- Datum: where a robot wrist's tilt axis (y) crosses its tool axis (x).
- Job: swing ±115° about y between two cheeks and carry the turning tool flange.
- Cheeks: inner faces at y = ±25. Behind, within 12 mm of mid height, the fork comes to 42 mm from the datum.
- Driving wheel, on the +y side: its face lies at y = 24, with a 17.95 mm spigot 8 mm long and four M5 screws on a 26 mm circle.
- On the −y side, a 25 × 37 × 7 bearing sits from y = −24 to −17.
- Two mitre gears, 32 mm across, mesh round the datum in grease.
- The flange runs in two 25 × 37 × 7 preloaded bearings, x = 27 to 41. A ring nut M40 × 1 clamps them; its collar starts at x = 50.3.
- Peak torque: 24 N m about y, 12 N m about x.
- 60 a year.

All the bores must meet at one point, so I mill the body from solid C45 and cut the nut's thread on a lathe. A casting would save little at 60 a year, and every inner face would still need machining. Steel also expands like the bearings, which keeps their preload steady when the wrist warms up.

The body is a disc of 41 mm radius and 48 mm width, which clears the fork by at least 1 mm. A 47 mm nose reaches to x = 50. That leaves 5 mm of wall round the 37 mm bearing seat, and 3.25 mm at the thread's relief, the nose's thinnest place.

A 33 mm bore along x and a 32.5 mm one from the −y side make room for the mitre gears. On the +y side an 18 mm bore centres the wheel, and four M5 threads clamp it. At 24 N m each screw has to hold 24/(4 × 0.013) = 460 N by friction. An M6 hole underneath takes a grease plug.

The part in FreeCAD (millimetres):

```python
"""Tilt body."""

import math

import FreeCAD as App
import Part
from FreeCAD import Vector


def polar(r, angle):
    return r * math.cos(math.radians(angle)), r * math.sin(math.radians(angle))


def bolt_circle(d, count, start=0):
    return [polar(d / 2, start + 360 * k / count) for k in range(count)]


BEARINGS = {6805: 37, 71805: 37}  # outside diameters
LEAD_IN = 0.5
BOND = 0.03


class TILT:
    r = 41
    half = 24
    shoulder = 30
    nose = 50
    nose_d = 47
    room = 33
    bearings = (27, 34)
    stack = 41
    bolts = bolt_circle(26, 4, 45)


class BEARING_NUT:  # clamps the outer rings and carries the seal
    thread = 40
    start = TILT.stack + 2


X = Vector(1, 0, 0)
Y = Vector(0, 1, 0)
Z = Vector(0, 0, 1)


def seat(d, depth, mouth, way):
    """A bore from its mouth along `way`, with a lead-in chamfer."""
    return [
        Part.makeCylinder(d / 2, depth, mouth, way),
        Part.makeCone(d / 2 + LEAD_IN, d / 2, LEAD_IN, mouth, way),
    ]


def tilt_outline():
    disc = Part.makeCylinder(TILT.r, 2 * TILT.half, Vector(0, -TILT.half, 0), Y)
    return disc.common(Part.makeBox(50 + TILT.shoulder, 100, 100, Vector(-50, -50, -50)))


body = tilt_outline()
body = body.fuse(Part.makeCylinder(TILT.nose_d / 2, TILT.nose, Vector(0, 0, 0), X)).removeSplitter()

front = Vector(0, TILT.half, 0)
back = Vector(0, -TILT.half, 0)

holes = [
    # room and bearing seat along the nose
    Part.makeCylinder(TILT.room / 2, TILT.nose + 17.5, Vector(-17.5, 0, 0), X),
    Part.makeCylinder(BEARINGS[71805] / 2, TILT.nose - TILT.bearings[0], Vector(TILT.bearings[0], 0, 0), X),
]
# pilot and its M5 bolts
holes += seat(18, 13, front, -Y)
holes += [Part.makeCylinder(5 / 2, 15, Vector(x, TILT.half, z), -Y) for x, z in TILT.bolts]
# way and mitre bearing seat
holes.append(Part.makeCylinder((TILT.room - 0.5) / 2, 22, back, Y))
holes += seat(BEARINGS[6805] + BOND, 7, back, Y)
# M6 plug
holes.append(Part.makeCylinder(6 / 2, TILT.r - TILT.room / 2 + 1, Vector(0, 0, -TILT.r), Z))
# bearing nut thread
holes.append(Part.makeCylinder(BEARING_NUT.thread / 2, TILT.nose - BEARING_NUT.start, Vector(BEARING_NUT.start, 0, 0), X))
holes.append(Part.makeCylinder((BEARING_NUT.thread + 0.5) / 2, BEARING_NUT.start - TILT.stack, Vector(TILT.stack, 0, 0), X))  # thread relief

for hole in holes:
    body = body.cut(hole)

result = body.removeSplitter()
Part.show(result)
```
